A cartridge fuse stands upright in a plastic lid, and its upper cap has to be connected to a soldered lead. Datum: the lid's face, with y = 0 at the pole's middle.
- Fuse: 6.35 across, axis at y = -36.2, upper end 7.3 above the lid, give or take 0.8.
- The lid has a blind boss for a 2.9 tapping screw at y = -10.5. Fences 8.6 apart and 3 high run from y = -8.5 to -21.5.
- Ceiling: 9.6 above the lid from y = -30 to -41.8, 7.6 from y = -26 to -30, and at least 7 nearer the pole's middle.
- The lead arrives near y = -5.5.
- Contact force at least 2.5 N on the shortest fuse.
- Current: milliamps, with pulses up to 90 A for part of a half-wave.
- 24,000 a year.

The fuse's length varies by 1.6 in all, so the contact must be soft: a long leaf, not a stiff clip. Phosphor bronze is springy, conducts well and solders once tinned. At 24,000 a year it comes from a progressive die.

The leaf is 0.5 x 8, with 0.3 of play to each fence. It is screwed down at y = -10.5, rises from y = -15 to -33 and ends flat at -37, just past the fuse's axis. This is its shape when fitted; free, the tip stands 2.1 lower.

From the screw head to the fuse is about 23, so the rate is 3EI/L³ = 2.3 N/mm. The leaf's slope softens it a little, which leaves about 4.3 N on a nominal fuse and 2.7 to 7 N over its tolerance, to be tested. Bends have an inside radius of 1.5, three times the thickness. The tail beyond the screw takes the solder.

The model, in build123d:

```python
"""Fuse contact. A long leaf, which the control fuse lifts by 2.1: it presses with 4.3 N, and with 2.7 to 7 N on a fuse 0.8 short or long. The sensing lead is
soldered to its tail. The origin lies on the lid, over the pole's middle"""

import math
from build123d import *

LID_TOP = 62
BAR_T = 4
BLADE_LEVEL = 33.5
FUSE_L = 31.8
FUSE_FOOT = BLADE_LEVEL + BAR_T
FUSE_LEAF_T, FUSE_LEAF_W, FUSE_LEAF_R, FUSE_LEAF_Y = 0.5, 8, 1.5, (-4, -15, -33, -37)  # tail, foot and top of its slope, tip
FUSE_LEAF_RISE = FUSE_FOOT + FUSE_L - LID_TOP
FUSE_LEAF_SLOPE = math.atan2(FUSE_LEAF_RISE, FUSE_LEAF_Y[1] - FUSE_LEAF_Y[2])
FUSE_SCREW_Y = -10.5


def discs(d, centres=((0, 0),)):
    with BuildSketch() as sketch:
        with Locations(*centres):
            Circle(d / 2)
    return sketch.sketch


def outline(corners):
    """A polygon; a corner (x, y, r) is rounded."""
    points = [c[:2] for c in corners]
    if sum(a[0] * b[1] - a[1] * b[0] for a, b in zip(points, points[1:] + points[:1])) < 0:
        points.reverse()
    with BuildSketch() as sketch:
        Polygon(*points, align=None)
        for x, y, r in (c for c in corners if len(c) == 3):
            fillet(sketch.vertices().sort_by_distance((x, y, 0))[0], r)
    return sketch.sketch


def pad(sketch, start, end, draft=0, plane=Plane.XY, mode=Mode.ADD, r=0):
    """Extrudes a sketch from one height over the plane to another; with draft it narrows on the way, and r rounds its end."""
    prism = extrude(sketch, amount=abs(end - start), dir=(0, 0, 1), taper=draft, mode=Mode.PRIVATE)
    if r:
        prism = Part([solid.fillet(r, solid.edges().group_by(Axis.Z, tol_digits=3)[-1]) for solid in prism.solids()])
    if end < start:
        prism = prism.mirror(Plane.XY)
    add(prism.moved(plane.offset(start).location), mode=mode)


def pocket(sketch, start, end, draft=0, plane=Plane.XY, r=0):
    pad(sketch, start, end, draft, plane, Mode.SUBTRACT, r)


(tail, foot, top, tip), t, r, rise = FUSE_LEAF_Y, FUSE_LEAF_T, FUSE_LEAF_R, FUSE_LEAF_RISE
shift = t * math.tan(FUSE_LEAF_SLOPE / 2)
side = outline([(tail, 0), (foot, 0, r + t), (top, rise, r), (tip, rise), (tip, rise + t), (top + shift, rise + t, r + t), (foot + shift, t, r), (tail, t)])
with BuildPart() as leaf:
    pad(side, -FUSE_LEAF_W / 2, FUSE_LEAF_W / 2, plane=Plane.YZ)
    pocket(discs(3, [(0, FUSE_SCREW_Y)]), 0, t)

result = leaf.part
```
